Three of these, in parallel, are what melts in a 36 kV fuse. Together they carry 100 A for years in sand at up to 250 °C, and may give off no more than 270 W hot. In a short circuit each has to break up into many arcs in series, and I want at least 1.1 m of path to hold the 51 kV peak afterwards.

Each is wound on a core with six ribs at 60°. The rib tips have a 2.5 mm radius, centred 20.5 mm from the axis. Both ends are welded to copper tabs, 15.5 mm wide, with flat outer faces 20.25 mm from the axis, midway between two ribs. Measured from the core's middle, the tabs run from 242 to 258 mm each way. The three share the core at 120°, and need sand between them. Quantity: 60,000 a year.

Fine silver doesn't oxidise in years of heat, and it is soft enough to wind tightly over a 2.5 mm rib. Eight turns at 62 mm lead span 496 mm, so both ends land on the tabs, and the path is 1.22 m. Neighbouring ribbons lie 20.7 mm apart along the core, with sand between.

A section of 3 x 0.2 mm with holes gives about 14 milliohms for three in parallel. That is 140 W cold, about 240 W at 215 °C and about 265 W at 250 °C, just under the 270 W allowed.

Holes of 2 mm leave two necks of 0.5 mm each, a third of the width, which melt first and all together. There are two holes in each full span, 94 in all at 12.7 mm pitch. On a core of nominal diameter they sit well clear of the bends, so winding doesn't strain the necks. A ceramic core that is fired 1% over size takes about 10 mm more ribbon, though, and then some holes land on the ribs. The bend stretches those necks by about 4%, which soft silver bears. The half spans at the ends stay solid for welding. At 60,000 a year the strip is perforated and cut in a press.

The model, in CadQuery:

```python
"""Fuse element. Silver ribbon, wound from rib to rib; each hole leaves two necks that melt.

z runs along the core's axis; z = 0 is where the first end crosses the middle of its tab, 248 mm below the core's middle.
"""

from math import atan2, cos, degrees, pi, radians, sin, tan
import cadquery as cq

core_d = 46
ribs = 6
rib_t = 5
turns = 8
lead = 62
ribbon_w, ribbon_t, neck_hole, ribbon_end = 3, 0.2, 2, 6
bend_k = 0.5  # the neutral fibre, as a share of the thickness
tip_r, rib_angle = rib_t / 2, 360 / ribs
tip_at = core_d / 2 - tip_r
span = 2 * tip_at * sin(pi / ribs)  # the straight run between two ribs
span_at = tip_at * cos(pi / ribs) + tip_r
rise, wrap = lead / ribs, radians(rib_angle) * (tip_r + bend_k * ribbon_t)
slope = atan2(rise, span + wrap)
neck_pitch = rise / sin(slope) / 2

high, spans = ribbon_w / cos(slope), turns * ribs


def run(start, end, holes):
    strip = (
        cq.Workplane("YZ", origin=(span_at, 0, 0))
        .polyline([(y, y * tan(slope) + side * high / 2) for y, side in ((start, -1), (end, -1), (end, 1), (start, 1))])
        .close()
    )
    if holes:
        strip = strip.polarArray(neck_pitch / 2, degrees(slope), 360, 2).circle(neck_hole / 2)
    return strip.extrude(ribbon_t).val()


helix = cq.Wire.makeHelix(wrap * tan(slope) * ribs, wrap * tan(slope), tip_r)
corner = (
    cq.Workplane("XZ")
    .center(tip_r + ribbon_t / 2, 0)
    .rect(ribbon_t, high)
    .sweep(cq.Workplane(obj=helix), isFrenet=True)
    .translate((span_at - tip_r, span / 2, span / 2 * tan(slope)))
    .val()
)

places = [cq.Location((0, 0, k * rise), (0, 0, 1), k * rib_angle) for k in range(spans + 1)]
full_run = run(-span / 2, span / 2, holes=True)
first = run(-ribbon_end, span / 2, holes=False)
last = run(-span / 2, ribbon_end, holes=False).moved(places[-1])
corners = [corner.moved(place) for place in places[:-1]]
runs = [full_run.moved(place) for place in places[1:-1]]
element = first.fuse(*corners, *runs, last, tol=1e-4).clean()

result = cq.Workplane(obj=element)
```
